Emergency hand cranks lie under the roof of a treatment unit's head. Staff must see them through the lid and reach them in seconds.

Datum: the roof's surface at its front seam; x runs rearward along the roof, z square to it.
- Opening: x 34 to 128, up to 224 mm wide, widest at x 83
- Hinge pin: 2 mm, at x −14.8, z 14.9
- Twelve fixed knuckles of 3.4 mm radius, 7 mm wide at 14 mm pitch
- The fixed crown that carries them, ahead of the seam: its top is at z 11.9 at the seam and 11 under the pin, and farther ahead it rises to a round of 70 mm radius about x −59.6, z −47
- Screw heads on the roof: 7.6 mm across, 2.2 mm high, at x 16 and 138, y ±49
- Magnets of 10 mm under the roof's 3 mm skin, at x 140, y ±14
- It swings 165°, opened by one gloved finger
- It carries a 3 mm transparent pane
- 150 a year

This lid needs hinge teeth, a pane seat, magnet pockets and a finger hold in one piece. A mould for that would need slides, so at 150 a year I print it in PA12 and paint it.

It is 15 mm thick, about the height of the hinge axis. The plan is an ellipse of 144 × 234 mm centred at x 83, which laps the opening's ends by 5 mm. Ahead, it squares off into a tongue with eleven teeth. Each is 6.2 mm wide in its 7 mm gap, so there is 0.4 mm a side for paint and print scatter, and the pin holes are 2.3 mm.

The pane lies on a ledge 4 mm wide, sunk 8 mm below the top, where it is safe from scratches. Behind it a hump stands 7 mm proud for the finger. Alone, it does not give the hold that the lid needs: it is a smooth cap, and all that a gloved finger could lift by is a sharp rim 1.1 mm past the lid's rear edge. So the hump has a lip that reaches 10 mm past that edge, 4 mm thick, with 14 mm of room above the roof and its edges rounded by 1.5 mm. It is 24 mm wide, which takes in all of the sharp rim. Underneath, two pockets of 10.2 mm take magnets that face those in the roof, and four recesses 2.7 mm deep clear the screw heads, so the lid lies flat.

CAD program (CadQuery, mm):

```python
"""Hatch. Lies on the roof of the box; origin at the seam."""

from math import cos, hypot, radians, sin
import cadquery as cq

SIDES = (-1, 1)
ROUND_Y = 85
CHEEK_Y = 97
BOX_SEAM = 76
BOX_TOP = 88
BOX_FALL = 3
HATCH_T, HATCH_X, HATCH_A, HATCH_B, HATCH_RIM, HATCH_SINK, HATCH_LEDGE = 15, 159, 72, 117, 17, 8, 4
WINDOW_FRONT, WINDOW_T, BUTTON_X, BUTTON_R, MAGNET_AT = 119, 3, 216, 20, (216, 14)
HATCH_LIP, LIP_ROUND = (10, 24, 4, 14), 1.5  # its reach past the rear edge, width, thickness and room above the roof
HINGE_X, HINGE_Z, HINGE_D, KNUCKLE_R, GROOVES, GROOVE_PITCH, GROOVE_W = 62, 103.6, 2, 3.4, 11, 14, 7
DRIVE_IN = 44
DRIVE_T = 10
ROOF_POST_X = (92, 214)


def polar(r, angle):
    return r * cos(radians(angle)), r * sin(radians(angle))


def sloped(x, z, rise, drop=0):
    """The plane through (x, z) that rises toward +x by an angle, lowered square to itself by drop."""
    c, s = polar(1, rise)
    return cq.Plane(origin=(x + drop * s, 0, z - drop * c), xDir=(c, 0, s), normal=(-s, 0, c))


def peg(d, z0, z1, at=(0, 0)):
    return cq.Workplane(origin=(*at, min(z0, z1))).circle(d / 2).extrude(abs(z1 - z0))


BOX_ROOF = sloped(BOX_SEAM, BOX_TOP, -BOX_FALL)
DRIVE_Y = DRIVE_IN + DRIVE_T / 2
ROOF_SCREWS = [(x - BOX_SEAM, s * DRIVE_Y) for x in ROOF_POST_X for s in SIDES]


def groove_places():
    return [(k - (GROOVES - 1) / 2) * GROOVE_PITCH for k in range(GROOVES)]


def beside(a, b, angle, d):
    """The point at distance d outside an ellipse, square to it at the given parameter angle."""
    c, s = polar(1, angle)
    n = hypot(b * c, a * s)
    return a * c + d * b * c / n, b * s + d * a * s / n


def blend(a, b, d, axis, level):
    """The round between an ellipse and the line x = level (axis 0) or y = level (axis 1).

    Its centre lies d outside the ellipse. Gives the ellipse's angle there and the arc's three points.
    """
    r = abs(d)
    low, high = 90.0, 180.0
    for _ in range(60):
        angle = (low + high) / 2
        if beside(a, b, angle, d)[axis] > level + r:
            low = angle
        else:
            high = angle
    centre = cq.Vector(*beside(a, b, angle, d))
    touch = cq.Vector(*beside(a, b, angle, 0))
    foot = centre - (cq.Vector(r, 0) if axis == 0 else cq.Vector(0, r))
    middle = centre + ((touch - centre) + (foot - centre)).normalized() * r
    return angle, touch, middle, foot


def ellipse_outline(a, b, d, axis, level, z=0):
    """The open outline round the rear of an ellipse, with a round at each end; origin at its centre."""
    angle, touch, middle, foot = blend(a, b, d, axis, level)
    return (
        cq.Workplane(origin=(HATCH_X - BOX_SEAM, 0, z))
        .moveTo(foot.x, -foot.y)
        .threePointArc((middle.x, -middle.y), (touch.x, -touch.y))
        .ellipseArc(a, b, -angle, 90)
        .ellipseArc(a, b, 90, angle)
        .threePointArc((middle.x, middle.y), (foot.x, foot.y))
    )


def window(inset, z=0):
    a, b = HATCH_A - HATCH_RIM - inset, HATCH_B - HATCH_RIM - inset
    button_cut = (
        cq.Workplane(origin=(BUTTON_X - BOX_SEAM, 0, z))
        .ellipse(BUTTON_R + inset, 1.8 * BUTTON_R + inset)
        .extrude(HATCH_T)
    )
    return (
        ellipse_outline(a, b, inset - 14, 0, WINDOW_FRONT - HATCH_X + inset, z)
        .close()
        .extrude(HATCH_T)
        .cut(button_cut)
    )


hinge = BOX_ROOF.toLocalCoords(cq.Vector(HINGE_X, 0, HINGE_Z))
under, top, button = hinge.z - KNUCKLE_R + 0.8, hinge.z + KNUCKLE_R - 1, BUTTON_X - BOX_SEAM
reach, lip_w, lip_t, room = HATCH_LIP
lip_end = HATCH_X - BOX_SEAM + HATCH_A + reach
# a gloved finger lifts the hatch by it; it starts inside the hump
lip = (
    cq.Workplane(origin=((button + lip_end) / 2, 0, room))
    .box(lip_end - button, lip_w, lip_t, centered=(True, True, False))
    .edges()
    .fillet(LIP_ROUND)
)

front = 1.5 - (HATCH_X - BOX_SEAM)
hatch = (
    ellipse_outline(HATCH_A, HATCH_B, 40, 1, CHEEK_Y)
    .lineTo(front, CHEEK_Y)
    .lineTo(front, -CHEEK_Y)
    .close()
    .extrude(HATCH_T)
    .faces(">Z")
    .edges()
    .filter(lambda e: e.Center().x > 3)
    .fillet(4)
)
hatch = hatch.cut(window(0, HATCH_T - HATCH_SINK - WINDOW_T))
window_rim = hatch.faces(">Z").val().innerWires()[0].Edges()
hatch = hatch.newObject(window_rim).fillet(3.5)
hatch = hatch.cut(window(HATCH_LEDGE))

# the tongue, with teeth between the crown's knuckles
tongue = (
    cq.Workplane("XZ")
    .polyline([
        (hinge.x + KNUCKLE_R + 1, under),
        (30, under),
        (30, HATCH_T - 0.2),
        (hinge.x + KNUCKLE_R + 1, top),
    ])
    .close()
    .extrude(ROUND_Y, both=True)
)
hatch = hatch.union(tongue)
tooth_w = GROOVE_W / 2 - 0.4
tooth = (
    cq.Workplane("XZ")
    .polyline([(hinge.x, under), (hinge.x + 6, under), (hinge.x + 6, top - 0.3), (hinge.x, top)])
    .close()
    .extrude(tooth_w, both=True)
    .union(cq.Workplane("XZ").moveTo(hinge.x, hinge.z).circle(KNUCKLE_R).extrude(tooth_w, both=True))
    .cut(cq.Workplane("XZ").moveTo(hinge.x, hinge.z).circle(HINGE_D / 2 + 0.15).extrude(GROOVE_W, both=True))
)
for y in groove_places():
    hatch = hatch.union(tooth.translate((0, y, 0)))

# the finger's hump; its sharp rim ends inside the lip
hump = cq.Workplane(origin=(button, 0, HATCH_T - 14)).sphere(21, angle1=40)
hatch = hatch.union(hump).union(lip)
for s in SIDES:
    hatch = hatch.cut(peg(10.2, 0, 3.1, (MAGNET_AT[0] - BOX_SEAM, s * MAGNET_AT[1])))
for at in ROOF_SCREWS:  # room for their heads
    hatch = hatch.cut(peg(8.6, 0, 2.7, at))

result = hatch
```
